- One of two pieces, at y = ±225, that join a root rake's lower beam to the plate it hangs by.
- Datum: x forward, z up from the floor.
- Hanging plate: flat front face at x = −72. Above z = 257 it bends over, radius 20, into a lip that slopes back and down at 45° to x = −126. The lip carries the attachment's weight.
- Beam: 60 mm square tube on its corner, centre (58, 180). Its lower front face is taken by other plates.
- A bar between the two stays meets them at z = 62 to 68, against the hanging plate.
- A moving 16 mm hose passes through near (−52, 205); its 22 mm end nut is threaded through first.
- Load: 13.7 kN at (298, 14), forward and up at 32°.
- Outdoors; 1,000 a year.

One deep plate does the work of a post and a gusset: 10 mm S355, laser cut, welded to the hanging plate over most of its height.

At the top it follows the bend and hooks over the lip, so the lip is backed where it carries the weight. At the other end it grips three faces of the beam. The seat is open towards the lower front, which leaves that face free and lets the stay slide on from behind.

The hose passes through a round-ended notch, 44 mm high and 44 mm deep, against the hanging plate. At x = −40 the stay is about 240 mm deep, of which the notch takes 39 mm near the middle. The load's moment there is 13.7 kN × 322 mm = 4.4 kNm, or about 50 MPa in the plane of the plate. Sideways bending at the heel is harder to judge and needs a proof load. The bottom edge at z = 62 meets the cross bar.

The part in CadQuery (millimetres):

```python
"""Stay. Ties the mount to the beam, and hooks over the lip to back it.

Drawn flat: the program's y is the height z above the floor, and its z runs through the thickness, from the middle.
"""

from math import atan2, cos, degrees, radians, sin
import cadquery as cq

PLATE = 10
MOUNT_T = 8
FIT_UP = 1  # a seat is this much larger than its tube, which lies against one side; the weld fills the rest
ROD_PIN = (-138, 614)
BASE_PIN = (-41, 157)
TUBE = 60
TUBE_TURN = 45
SEAT_R = 11.5
BEAM = (58, 180)
STAY_R = 18
HOSE_GAP = 44
STAY_BACK = [(-102, 340), (-121, 254), (-75, 62), (15, 62)]  # crown, hook, heel, toe
STAY_FRONT = [(48, 127), (104, 183), (90, 231)]  # round the beam
BEND_R = 1.5 * MOUNT_T  # inside; S355 takes no tighter bend
MOUNT_X, MOUNT_Z, MOUNT_RIDGE = -72, 5, 305  # front face, and where the flange and the lip would meet it
LIP_ANGLE, LIP_L, FLANGE_RISE = 45, 77, 4
TONGUE_L = 96
MOUNT_HEEL, MOUNT_TOP = (MOUNT_X, MOUNT_Z), (MOUNT_X, MOUNT_RIDGE)
LEAN = degrees(atan2(ROD_PIN[1] - BASE_PIN[1], ROD_PIN[0] - BASE_PIN[0]))
BASE_PORT = 58


def polar(centre, radius, angle):
    return (centre[0] + radius * cos(radians(angle)), centre[1] + radius * sin(radians(angle)))


def corners(body, *points):
    edges = [body.edges(cq.selectors.NearestToPointSelector((*p, 0))).val() for p in points]
    return body.newObject(edges)


def tube_seat(centre):
    """The tube bears on two faces; the play lies in front of it."""
    x, z = centre
    return (
        cq.Workplane("XY")
        .box(TUBE + FIT_UP, TUBE + FIT_UP, PLATE)
        .edges("|Z")
        .fillet(SEAT_R)
        .rotate((0, 0, 0), (0, 0, 1), TUBE_TURN)
        .translate((x + FIT_UP * cos(radians(TUBE_TURN)), z, 0))
    )


BEAM_FACE = polar(BEAM, TUBE / 2, TUBE_TURN - 90)  # the lower front face, taken by other plates; the stays grip the other three
MOUNT_FACE = [polar(MOUNT_HEEL, TONGUE_L, 180 - FLANGE_RISE), MOUNT_HEEL, MOUNT_TOP, polar(MOUNT_TOP, LIP_L, 270 - LIP_ANGLE)]


def mount_room():
    """The side view of the mount, with its pocket filled."""
    room = cq.Workplane("XY").workplane(offset=-PLATE / 2).polyline(MOUNT_FACE).close().extrude(PLATE)
    return corners(room, *MOUNT_FACE[1:3]).fillet(BEND_R + MOUNT_T)


stay = cq.Workplane("XY").workplane(offset=-PLATE / 2).polyline(STAY_BACK + STAY_FRONT).close().extrude(PLATE)
stay = corners(stay, *STAY_BACK[::3], STAY_FRONT[-1]).fillet(STAY_R)
stay = stay.cut(mount_room()).cut(tube_seat(BEAM)).cut(tube_seat(BEAM_FACE))

hose_slot = (
    cq.Workplane("XY")
    .workplane(offset=-PLATE / 2)
    .center(MOUNT_X, polar(BASE_PIN, BASE_PORT, LEAN)[1])  # level with the cylinder port that the hose comes from
    .slot2D(2 * HOSE_GAP, HOSE_GAP)
    .extrude(PLATE)
)

result = stay.cut(hose_slot)
```
